A toy robot's face is a dark lens with two glowing eyes. This part frames the lens and hides all light except the eyes. Sizes in mm from the head's centre; "forward" is from the head's seam.

- Head skin to follow: 30.6 forward at the centre, 20.6 at 23 to each side, 22.5 at 21.8 above, 23.7 at 21.8 below.
- Pocket in the head: rounded oval, 52 × 45.8, floor 15.5 forward. At the chin the floor has a recess 4.2 wide, 1.8 high and 0.6 deep.
- Lens: 1.45 thick, flush with the skin, 46 × 43.6 there, its edge tapering inward at 20° to the rear.
- Light diffuser: front face 2.83 under the skin. Two oval rings, 14.6 × 18.6 outside, stand up from it to 1.55 under the skin, 26 apart, tops leaning inward 15°.
- No load but a child's finger. Yearly need: 50,000.

Frame and light mask can be one piece, since the lens needs a floor behind it and the diffuser needs a front stop. Dark ABS is opaque and moulds to the domed skin.

The front recess follows the lens's tapered edge with 0.15 all round. Its floor, 1.3 thick, is the mask: the lens lies on one side and the diffuser against the other. Two oval openings clear the lit rings by 0.05, so hardly any light leaks beside them.

At top and bottom, a rim wall of about 1.25 runs back to the pocket's floor. It starts 0.05 inside the pocket and narrows forward by 0.6°, so that it leaves the mould. At the sides the skin slopes back almost to the pocket's floor. A rear recess that only followed the mask would leave the frame solid there, up to 2.8 thick against the mask's 1.3, and likely to sink where it shows. So the recess is widened there, 1.8 deep from the rear, and leaves a wall of about 1.25 under the skin. Where frame and mask join, about 2.1 remains at the sides and 2.4 at the top, since the lens's recess needs its 1.3 behind it. A slight sink may still show there, so the first mouldings must be looked at for it. The visible frame is about 2.8 wide at the sides but only 1.0 at the top and 0.7 at the bottom, its most delicate place.

The front is all on show, so the gate sits on the rear rim at the chin, where the recess in the head takes its stub.

The part in build123d (millimetres):

```python
"""Visor surround."""

import math
from functools import cache
from build123d import *

FINE_DRAFT = 0.6
HEAD_HALF, HEAD_UP, HEAD_DOWN = 29.6, 28, 32
HEAD_FULL = 0.69  # fullness of the section at the seam: 0.55 is an ellipse, 1 nearly square
FACE_DOME = (-30.6, 0.62, 0.75, 0.62, 0.77, 0.62)  # depth; fullness along it, of the far sections, at the sides, above and below
FACE = (26, 22.9, 0.76)
VISOR, VISOR_Y, VISOR_BEVEL = (23, 21.8, 0.82), (-20.6, -23.1), 20  # its edge is bevelled; it meets the skin at these y: at the sides, and the mean of above and below
EYE_X, EYE_HALF, EYE_LEAN = 13, (6.1, 8.1), 15
EYE_RING = 1.2  # the glow round each pupil is a lit ring
FACE_SEAT_Y = -15.5
VISOR_T = 1.45
MASK_DEEP = 2.8
SIDE_WALL, SIDE_CORE = 1.2, 1.8  # the frame's sides are cored: depth under the skin, and depth of the core from the rear


def tan(degrees):
    return math.tan(math.radians(degrees))


def oval(half, up, down, full, centre=(0, 0)):
    """A closed section in XY of four arcs, from an ellipse (full = 0.55) to a rounded square (1)."""
    x, y = centre
    return Wire([Edge.make_bezier(*[(x + u, y + v) for u, v in ((a, 0), (a, full * b), (full * a, b), (0, b))[::way]])
                 for a, b, way in ((half, up, 1), (-half, up, -1), (-half, -down, 1), (half, -down, -1))])


def bezier(values, t):
    return sum(math.comb(len(values) - 1, k) * (1 - t) ** (len(values) - 1 - k) * t ** k * v for k, v in enumerate(values))


@cache
def head_dome(dome, depth=0.0, past=0.0, level=False):
    """The front or rear half of the head, `depth` under its skin and `past` beyond the seam; `level` makes it the same above as below."""
    deep, along, far, *fulls = dome
    way, rings = math.copysign(1, deep), []
    for t in [0.985 * k / 10 for k in range(11)]:
        y = (abs(deep) - depth + past) * bezier((0, along, 1, 1), t) - past
        half, up, down = [(r - depth) * bezier((1, 0.982, full, 0), t) for r, full in zip((HEAD_HALF, HEAD_UP, HEAD_DOWN), fulls)]
        rings.append(Plane.XZ.offset(-way * y) * oval(half, down if level else up, down, bezier((HEAD_FULL, HEAD_FULL, 2 * far - HEAD_FULL, far), t)))
    return Solid.make_loft(rings)


def facing(side, y=0.0, z=0.0, x=0.0):
    """A plane that looks to the front (-1) or rear (1), with +z up."""
    return Plane((x, y, z), x_dir=(-side, 0, 0), z_dir=(0, side, 0))


def through_face(less, draft, start=FACE_SEAT_Y):
    half, high, full = FACE
    ring = lambda y, g: facing(-1, y) * oval(half - g, high - g, high - g, full)
    return Solid.make_loft([ring(y, less + (FACE_SEAT_Y - y) * tan(draft)) for y in (start, FACE_SEAT_Y - 20)], ruled=True)


def through_eye(side, more, start=FACE_SEAT_Y, end=-32, draft=0.0):
    ring = lambda y, g: facing(-1, y) * Pos(side * EYE_X, 0) * Rot(0, 0, side * EYE_LEAN) * oval(EYE_HALF[0] + g, EYE_HALF[1] + g, EYE_HALF[1] + g, 0.55)
    return Solid.make_loft([ring(start, more), ring(end, more - abs(end - start) * tan(draft))], ruled=True)


def visor_edge(more=0.0):
    def ring(y):
        half, high = [size + more + (skin - y) * tan(VISOR_BEVEL) for size, skin in zip(VISOR, VISOR_Y)]
        return facing(-1, y) * oval(half, high, high, VISOR[2])

    return Solid.make_loft([ring(FACE_SEAT_Y), ring(FACE_SEAT_Y - 20)], ruled=True)


with BuildPart() as surround:
    add(through_face(0.05, FINE_DRAFT) & head_dome(FACE_DOME))
    add(visor_edge(0.15) - head_dome(FACE_DOME, VISOR_T + 0.03), mode=Mode.SUBTRACT)  # its floor is the eye mask
    sides = head_dome(FACE_DOME, SIDE_WALL).split(facing(1, FACE_SEAT_Y - SIDE_CORE), Keep.TOP)  # left solid, they would sink
    add((head_dome(FACE_DOME, MASK_DEEP) + sides) & through_face(1.3, FINE_DRAFT), mode=Mode.SUBTRACT)
    add([through_eye(side, EYE_RING + 0.05) for side in (-1, 1)], mode=Mode.SUBTRACT)

result = surround.part
```
